The thin walls of a handheld beacon's case need bracing round their upper edge, and the same piece has to hold the lid shut without fasteners. We build one beacon a year.

Inside the walls the case measures 70 x 98 mm; take its middle as datum. The walls rise 16 above the base, and your top face should be flush with them. The contents reach 12 above the base.

Students change the cells from above, by hand. The holder fills x −30 to 6 and y −10 to 42. The lid has a 3 mm plug of foam board glued beneath it, which presses into your opening and is cut to suit it. It must stay in when the beacon is carried about, and come out when prised with a finger.

It is a flat ring of 3 mm foam board, cut with a sharp knife to 70 x 98 and glued to all four walls. A laser would melt the core back from the edges, which take the glue and grip the plug, and could set it alight. It is as deep as the lid's plug and leaves 1 mm over the contents.

The cell holder sets the opening. Its edge lies at x −30, so the opening is 60 wide, and 88 long leaves the same 5 mm of ring all round. A wider ring would reach over the holder.

To hold the lid, the plug is cut 0.5 larger than the opening, so the foam squeezes along the whole edge. Foam gives enough for a finger to prise it out again. The opening's corners have a 4 mm radius, which the plug follows. The grip will slacken with use, and then a new plug is cut.

The part in CadQuery (millimetres):

```python
"""Beacon frame. It braces the walls' upper edges, and grips the lid's plug"""

import cadquery as cq

FOAM_T = 3  # paper-faced foam board
BEACON_W = 76
BEACON_L = 104
BEACON_IN = BEACON_W - 2 * FOAM_T
BEACON_MOUTH, BEACON_MOUTH_R = (60, 88), 4  # under the lid

mouth = cq.Workplane("XY").rect(*BEACON_MOUTH).extrude(FOAM_T).edges("|Z").fillet(BEACON_MOUTH_R)

frame = (
    cq.Workplane("XY")
    .rect(BEACON_IN, BEACON_L - 2 * FOAM_T)
    .extrude(FOAM_T)
    .cut(mouth)
)

result = frame
```
